Front half of a preloaded double ball nut; it ties the nut to the machine. Datum: screw axis and front face.

- Screw 32 x 5 right-hand; 3.175 mm balls on a 32.6 circle, four circuits.
- Housing to DIN 69051-5 form B: 50 H7 bore, 80 x 12 flange, flats 62, six M8 on 65, M6 grease port.
- Four ball deflectors, put in from the bore: plug 10.1 across, top at radius 23.6; foot 13.9 around by 10.3 along, top at radius 20.45.
- Rear face meets a spacer, 39 to 49.6 across. Two opposite keys, 6 wide, undersides at radius 21.7, enter it by 4.9. One must fit without play, the other freely.
- Front wiper: 37.7 across, 5.7 wide, held by two M3 dog-point screws 165° apart, 3 from the front.
- Groove in phase with the other half and the wiper's lip: in line with the close-fitting key, its middle lies 2.5 from the front and every 5 from there. The wiper's screws stand 90° and 255° on from that key, the way the groove winds to the rear.
- Thrust 40 kN either way; groove at least 58 HRC.
- No thread grinder; nothing is turned hard.
- Length up to 60; 3,000 a year.

The groove must be hard, yet can't be ground after hardening. So the body is turned from tempered 31CrMoV9, and the groove is cut to size, nitrided without a quench and polished. It runs right through, which lets the tool run out.

The 49.98 pilot is ground; a 2.5 wide undercut between it and the flange frees the wheel.

Four 10 mm seats stand a quarter turn and 6.25 mm apart, so their pockets stay clear of each other in a 52 mm body. Each pocket, 14 x 10.6, stops a deflector's foot from moving outward.

The keyways are 5.99 and 6.2 wide: one grips its key, the other leaves it free. Their floors lie 0.1 below the keys, so these don't push the body off centre.

The wiper sits in a recess 38 across and 6 deep. The grease drilling slants 6° to reach the bore behind it. The set screws' holes are drilled clear from the rim down to radius 25, which leaves 6 mm of thread.

The model, in CadQuery:

```python
"""Flanged body."""

import cadquery as cq
from math import cos, radians, sin, sqrt

LEAD = 5
BALL_D = 3.175
TRACK_R = 16.3  # to the balls' centres
BORE = 33.2
ARCH_R = 1.72  # each flank of the gothic arch
CONTACT = 45  # degrees
BALL_PLAY = 0.01  # to each flank, in the nut and on the screw
CIRCUITS = 4  # in each body
ARCH_SHIFT = ARCH_R - BALL_D / 2 - BALL_PLAY
ARCH_IN, ARCH_ACROSS = ARCH_SHIFT * cos(radians(CONTACT)), ARCH_SHIFT * sin(radians(CONTACT))
ARCH_TOP = sqrt(ARCH_R**2 - ARCH_ACROSS**2) - ARCH_IN
FLANGE_D, FLANGE_T, FLATS, RIM_CHAMFER = 80, 12, 62, 0.7
FLAT_ANGLE = -15  # of one flat, from the x axis; the keys lie on the y axis
BOLT_CIRCLE, BOLT_HOLE = 65, 9
BOLT_ANGLES = [FLAT_ANGLE + side + step for side in (90, 270) for step in (-45, 0, 45)]
PILOT_D = 49.98  # 50 g6
RELIEF_D, RELIEF_W, RELIEF_R, RELIEF_RAMP = 49.4, 2.5, 0.8, 1.1  # DIN 509 E undercut for the grinding wheel
PORT_D, PORT_ANGLE, PORT_Z = 6, FLAT_ANGLE + 112.5, FLANGE_T / 2  # M6 for a grease nipple
PORT_THREAD, PORT_CORE, PORT_DEPTH = 8, 5, 11
DUCT_D, DUCT_L, DUCT_SLANT = 2.5, 15, 6  # leads the grease past the wiper
FLANGED_L = 52
EDGE = 0.3
KEY_ANGLES = (90, 270)
KEY_H, KEY_FLOOR = 3, 21.7
KEYWAY_L = 10
FLANGED_KEYWAYS = (5.99, 6.2)
KEY_GAP = 0.1  # under the keys in spacer and flanged body, so that each body centres itself on the screw
ROOT_R = 0.5  # in the keyways' corners and on the keys' edges
M3 = 3
SEAT_D, STAGGER = 10, 360 / CIRCUITS
SEAT_STEP = LEAD * (1 + 1 / CIRCUITS)
FLANGED_SEATS = [((90 + k * STAGGER) % 360, 20 + k * SEAT_STEP) for k in range(CIRCUITS)]
POCKET_L, POCKET_W, POCKET_TOP = 14, 10.6, 20.5  # each seat widens inside, for the deflector's oblong foot
RECESS_D = 38
RECESS_L, RECESS_R = 6, 0.8
FRONT_SCREWS = (FLAT_ANGLE, 180)
SET_SCREW_Z, ACCESS_D = 3, 3.3  # the flange is drilled clear down to its set screws
ACCESS_FLOOR = 25


def polar(r, angle, z=0):
    return (r * cos(radians(angle)), r * sin(radians(angle)), z)


def radial(r, angle, z):
    """A place on the nut's side, with its z pointing outward and its x along the nut."""
    return cq.Plane(polar(r, angle, z), (0, 0, 1), polar(1, angle))


def groove_z(seats):
    """Where the ball groove of a body with these seats first passes angle 0."""
    angle, z = seats[0]
    return (z + LEAD / 2 - LEAD * angle / 360) % LEAD


def ball_groove(seats, length):
    """The turns of the gothic arch groove, which runs right through a body; each seat opens two neighbouring ones."""
    start = STAGGER / 2
    foot = ARCH_R - ARCH_ACROSS
    contact_r = BALL_D / 2 + BALL_PLAY
    contact_x, contact_y = contact_r * cos(radians(CONTACT)), contact_r * sin(radians(CONTACT))
    turn = (
        cq.Workplane("XZ", origin=(TRACK_R, 0, 0))
        .moveTo(-ARCH_IN, foot)
        .threePointArc((contact_x, contact_y), (ARCH_TOP, 0))
        .threePointArc((contact_x, -contact_y), (-ARCH_IN, -foot))
        .close()
        .sweep(cq.Wire.makeHelix(LEAD, LEAD, TRACK_R), isFrenet=True)
        .rotate((0, 0, 0), (0, 0, 1), start)
    )
    z = groove_z(seats) + LEAD * start / 360
    return [turn.translate((0, 0, z + k * LEAD)) for k in range(-3, int(length / LEAD) + 1)]


def deflector_seat(angle, z):
    """A round hole for the plug, and the oblong pocket under it."""
    return (
        cq.Workplane(radial(POCKET_TOP, angle, z))
        .slot2D(POCKET_L, POCKET_W, 90)
        .extrude(-SEAT_D)
        .moveTo(0, 0)
        .circle(SEAT_D / 2)
        .extrude(SEAT_D, both=True)
    )


def keyway(angle, z, width, floor):
    """Runs in from the end face at z; its other half lies in the air."""
    slot = (
        cq.Workplane("XY")
        .slot2D(2 * KEYWAY_L, width)
        .extrude(2 * KEY_H)
        .faces("<Z")
        .edges()
        .fillet(ROOT_R)
    )
    return cq.Workplane(obj=slot.val().moved(radial(floor, angle, z).location))


PORT = radial(FLANGE_D / 2, PORT_ANGLE, PORT_Z)
DUCT = cq.Plane(
    PORT.location
    * cq.Location((0, 0, 0), (0, 1, 0), -DUCT_SLANT)
    * cq.Location((0, 0, 0.5 - PORT_DEPTH))
)

rim, pilot, recess, bore = FLANGE_D / 2, PILOT_D / 2, RECESS_D / 2, BORE / 2
neck, run_out = RELIEF_D / 2, FLANGE_T + RELIEF_W
body = (
    cq.Workplane("XZ")
    .moveTo(recess + EDGE, 0)
    .lineTo(rim - RIM_CHAMFER, 0)
    .lineTo(rim, RIM_CHAMFER)
    .lineTo(rim, FLANGE_T - RIM_CHAMFER)
    .lineTo(rim - RIM_CHAMFER, FLANGE_T)
    .lineTo(neck + RELIEF_R, FLANGE_T)
    .tangentArcPoint((neck, FLANGE_T + RELIEF_R), relative=False)
    .lineTo(neck, run_out - RELIEF_RAMP)
    .lineTo(pilot, run_out)
    .lineTo(pilot, FLANGED_L - EDGE)
    .lineTo(pilot - EDGE, FLANGED_L)
    .lineTo(bore + EDGE, FLANGED_L)
    .lineTo(bore, FLANGED_L - EDGE)
    .lineTo(bore, RECESS_L)
    .lineTo(recess - RECESS_R, RECESS_L)
    .tangentArcPoint((recess, RECESS_L - RECESS_R), relative=False)
    .lineTo(recess, EDGE)
    .close()
    .revolve(360, (0, 0, 0), (0, 1, 0))
)
body = body.intersect(
    cq.Workplane("XY")
    .box(FLATS, 2 * FLANGE_D, FLANGED_L, centered=(True, True, False))
    .rotate((0, 0, 0), (0, 0, 1), FLAT_ANGLE)
)

# drilled from below, where the angles run the other way
body = (
    body.copyWorkplane(cq.Workplane(cq.Plane((0, 0, 0), (1, 0, 0), (0, 0, -1))))
    .pushPoints([polar(BOLT_CIRCLE / 2, -a) for a in BOLT_ANGLES])
    .cskHole(BOLT_HOLE, BOLT_HOLE + 2 * EDGE, 90, FLANGE_T)
)

for turn in ball_groove(FLANGED_SEATS, FLANGED_L):
    body = body.cut(turn)
for place in FLANGED_SEATS:
    body = body.cut(deflector_seat(*place))
for a, width in zip(KEY_ANGLES, FLANGED_KEYWAYS):
    body = body.cut(keyway(a, FLANGED_L, width, KEY_FLOOR - KEY_GAP))

body = body.copyWorkplane(cq.Workplane(PORT)).cboreHole(PORT_CORE, PORT_D, PORT_THREAD, PORT_DEPTH)
body = body.cut(cq.Workplane(DUCT).circle(DUCT_D / 2).extrude(-DUCT_L))
for a in FRONT_SCREWS:
    body = body.copyWorkplane(cq.Workplane(radial(rim, a, SET_SCREW_Z))).cboreHole(
        M3, ACCESS_D, rim - ACCESS_FLOOR, rim - recess + 1
    )

result = body
```
